A robot's cables run through the middle of one small servo, inside a slowly turning guard tube 9.5 mm in diameter, while the motor shaft spins round it. Measured down from the servo's mounting face, the shaft runs in ball bearings of 15 x 24 x 5 mm, from 2.5 to 7.5 mm and from 28.5 to 33.5 mm. A rotor with a 17.56 mm bore, 12 mm long, is bonded on from 12 mm. Above the face, a reducer's hub with a 14 mm D-shaped bore (flat 0.5 mm deep) grips the first 9 mm. Brake and encoder hubs with the same bore sit between 35.5 and 49.5 mm. The motor peaks at 0.48 N·m, and 100 shafts are needed a year.

The guard tube sets the bore and the bearings set the outside, so the wall is what remains. A bore of 11 mm leaves 0.7 mm round the tube. At the 13.98 mm ends the wall is then 1.5 mm, and 1 mm under the driving flats.

That is enough for 0.48 N·m, which gives under 2 N/mm² of shear in the round section. But so thin a wall must not be dented or bent in handling, so it is 42CrMo4. The shaft is turned with stock on the bearing seats, and ground between centres to 15.01 mm for a light press fit. Sharp mouths on the bore would give the centres no seat, so each has a 60° countersink, 12 mm across and 0.9 mm deep, which still leaves 0.5 mm of end face at the flats.

A 20.5 mm collar stops the rotor on its 17.5 mm land, and the land's steps are the shoulders for both bearings. There is no end screw, since the bore is in use; the reducer's hub is bonded on its flat.

The model, in CadQuery:

```python
"""Hollow shaft."""

import math
import cadquery as cq

# servo sizes
STACK = 12
ENDS = 3.5
BORE, WIDTH = 15, 5  # bearing
LIP = 2.5
TAIL = 14
BRAKE_L = 10

NOSE = 14  # shaft end
NOSE_L = 9
FLAT = 0.5  # depth of the driving flats
HOLLOW = 11  # bore of the J4 shaft
MOUTH = 12  # its ends are countersunk to this at 60 degrees, as seats for the grinding centres

# Heights along a servo, from the mounting face down.
front = -LIP - WIDTH
stack = front - 1 - ENDS
shield = stack - STACK - ENDS - 1
back = shield - WIDTH - 2
brake = back - BRAKE_L
end = brake - 4
step = shield - WIDTH - 1

# radii
hole, mouth = HOLLOW / 2, MOUTH / 2
nose, tail = (NOSE - 0.02) / 2, (TAIL - 0.02) / 2
seat, land = (BORE + 0.01) / 2, (BORE + 2.5) / 2
collar = land + 1.5
sunk = (mouth - hole) / math.tan(math.radians(30))

shaft = (
    cq.Workplane("XZ")
    .polyline([
        (mouth, NOSE_L),
        (nose - 0.4, NOSE_L), (nose, NOSE_L - 0.4),
        (nose, -1),
        (seat - 0.3, -1), (seat, -1 - 0.3),
        (seat, front),
        (land, front),
        (land, front - 2),
        (collar, front - 2),
        (collar, stack),
        (land, stack),
        (land, shield + 0.3), (land - 0.3, shield),
        (seat, shield),
        (seat, step + 0.3), (seat - 0.3, step),
        (tail, step),
        (tail, end + 0.4), (tail - 0.4, end),
        (mouth, end),
        (hole, end + sunk),
        (hole, NOSE_L - sunk),
    ])
    .close()
    .revolve(360, (0, 0), (0, 1))
)

# Diameter, from and to of the flats that drive the pulley or wave generator, and the brake and encoder.
for d, low, high in [(NOSE, 0, NOSE_L), (TAIL, end, back)]:
    shaft = shaft.cut(
        cq.Workplane("XY", origin=(d / 2 - FLAT + 1, 0, low))
        .box(2, d, high - low, centered=(True, True, False))
    )

result = shaft
```
